- Grips a 3 h6 tool shank in an 80,000 rpm spindle: 19.5 N mm peak, 30 N thrust, 20 N sideways.
- z is measured into the shaft from its end face.
- Shaft: taper of 12° a side, Ø6.75 at z 0 to Ø5 at z 4.1, then a Ø5 bore to 13.3.
- Nut: pushes with a 45° cone, Ø5.4 at z −3.4 to Ø7.4 at −2.4.
- The nut also has a Ø6.6 lip from z −1.8 to −1.5, which opens to Ø7.1 at −1.0. It must pull the collet out of the taper when slackened and carry it when removed; the two are joined by hand.
- Coolant and fine chips.
- 1,500 a year.

The collet must close evenly, spring open and let itself be pulled out. Two crossed cuts, 0.5 mm wide and 13 mm long, make four fingers in a 15 mm body. Behind the 8 mm gripping length the bore opens to 4 mm. That leaves finger roots of 0.49 mm, thin enough to bend.

The 12° taper is steeper than the friction angle, about 8.5° at a coefficient of 0.15, so the collet does not jam. The 4.98 mm tail runs in the shaft's 5 mm bore and keeps it straight.

The 7 mm head has a 6.2 mm groove for the nut's lip. To clip in, each finger gives 0.2 mm, which the slits allow. A 45° front cone meets the nut's.

It is turned from 42CrMo4, hardened to spring temper, ground and honed, and slit last by wire, since the slits run straight through.

The bore is honed to 3.02 mm before slitting, and the model shows it so, open. At 3.00 mm the open collet would leave a 3 h6 shank only 0 to 0.006 mm of play, and the largest shanks would not slide in. At 3.02 mm they have 0.020 to 0.026 mm, which the taper takes up in 0.05 to 0.06 mm of travel.

The model, in build123d:

```python
"""Collet. Here z runs from its front face, which sits 3.6 mm outside the shaft's end face."""

import math
from build123d import *

EDGE = 0.3  # usual chamfer
SLIP = 0.02
FLANGE_D = 40
COLLET_D, COLLET_L, COLLET_END_D, COLLET_HEAD, COLLET_GROOVE_D, COLLET_GROOVE_W = 7, 15, 5, 3, 6.2, 1.5
TAPER = 12  # degrees a side
GRIP_L, COLLET_RELIEF, SLIT_W, SLIT_L = 8, 4, 0.5, 13
SLOPE = 2 * math.tan(math.radians(TAPER))
PIN_D = 3
COLLET_OPEN = 0.02  # the free bore over the shank
GRIP_D = PIN_D + COLLET_OPEN  # honed before slitting
SOCKET_D = 5


def turned(*outline, mode=Mode.ADD):
    """Revolves an outline of (diameter, z), closed along the axis."""
    with BuildSketch(Plane.XZ) as half:
        Polygon((0, outline[0][1]), *[(d / 2, z) for d, z in outline], (0, outline[-1][1]), align=None)
    revolve(half.sketch, Axis.Z, mode=mode)


def bore(d, start, end):
    turned((d, start), (d, end), mode=Mode.SUBTRACT)


def groove(d, start, width):
    """Cuts the outside down to diameter d."""
    with BuildSketch(Plane.XY.offset(start)) as ring:
        Circle(FLANGE_D)
        Circle(d / 2, mode=Mode.SUBTRACT)
    extrude(ring.sketch, width, mode=Mode.SUBTRACT)


UP = (Align.CENTER, Align.CENTER, Align.MIN)
COLLET_OUTLINE = [(COLLET_END_D, 0), (COLLET_D, (COLLET_D - COLLET_END_D) / 2), (COLLET_D, COLLET_HEAD),
                  (SOCKET_D - SLIP, COLLET_HEAD + (COLLET_D - SOCKET_D + SLIP) / SLOPE), (SOCKET_D - SLIP, COLLET_L)]

with BuildPart() as collet:
    turned(*COLLET_OUTLINE)
    groove(COLLET_GROOVE_D, COLLET_HEAD - COLLET_GROOVE_W, COLLET_GROOVE_W)
    turned((GRIP_D + 2 * EDGE, 0), (GRIP_D, EDGE), (GRIP_D, GRIP_L), mode=Mode.SUBTRACT)
    bore(COLLET_RELIEF, GRIP_L, COLLET_L)
    with PolarLocations(0, 2, angular_range=180):
        Box(2 * COLLET_D, SLIT_W, SLIT_L, align=UP, mode=Mode.SUBTRACT)

result = collet.part
```
